- Supports the 10 mm steel top of a welded work table between the table's two long sides.
- The long sides are square tubes, 50 mm high, whose inner faces are 1,140 mm apart. Datum: their upper face, on which the top lies.
- The part meets both tubes at right angles, flush with the datum, and mustn't reach below them.
- Load: fixtures of 250 kg in all. As the worst case, take all of it at mid-span of one rail.
- Sag at mid-span under that load: no more than 2 mm.
- Indoors, with plastic chips that shouldn't collect inside.
- 100 a year.

A closed tube welded in at both ends keeps chips out and needs no fittings. I take 50 x 50 x 3 mm square tube in S235, as high as the side rails allow, and saw it square to 1,140 mm.

With 2,450 N at mid-span and the ends taken as free to turn, the bending moment is 2,450 × 1,140 / 4 = 700 N m. The tube's section modulus is about 8,000 mm³, so the stress is 87 MPa. It sags 1.8 mm. With a 2 mm wall the sag would be 2.5 mm, over the limit. In truth the welded ends and the table's top help, so both figures are on the safe side.

The rail has no holes. It is painted together with the finished frame.

CAD program (CadQuery, mm):

```python
"""Cross rail, along x from one end. z = 0 is at mid-height, so the upper face, flush with the datum, lies at z = 25."""

import cadquery as cq

TUBE = 50
TUBE_WALL = 3
TUBE_R = 4
TABLE_NEAR, TABLE_FAR = 550, 1790
CROSS_RAIL = TABLE_FAR - TABLE_NEAR - 2 * TUBE

bore = (
    cq.Workplane("XY", origin=(0, TUBE_WALL, 0))
    .box(CROSS_RAIL, TUBE - 2 * TUBE_WALL, TUBE - 2 * TUBE_WALL, centered=(False, False, True))
    .edges("|X")
    .fillet(TUBE_R - TUBE_WALL)
)

tube = (
    cq.Workplane("XY")
    .box(CROSS_RAIL, TUBE, TUBE, centered=(False, False, True))
    .edges("|X")
    .fillet(TUBE_R)
    .cut(bore)
)

result = tube
```
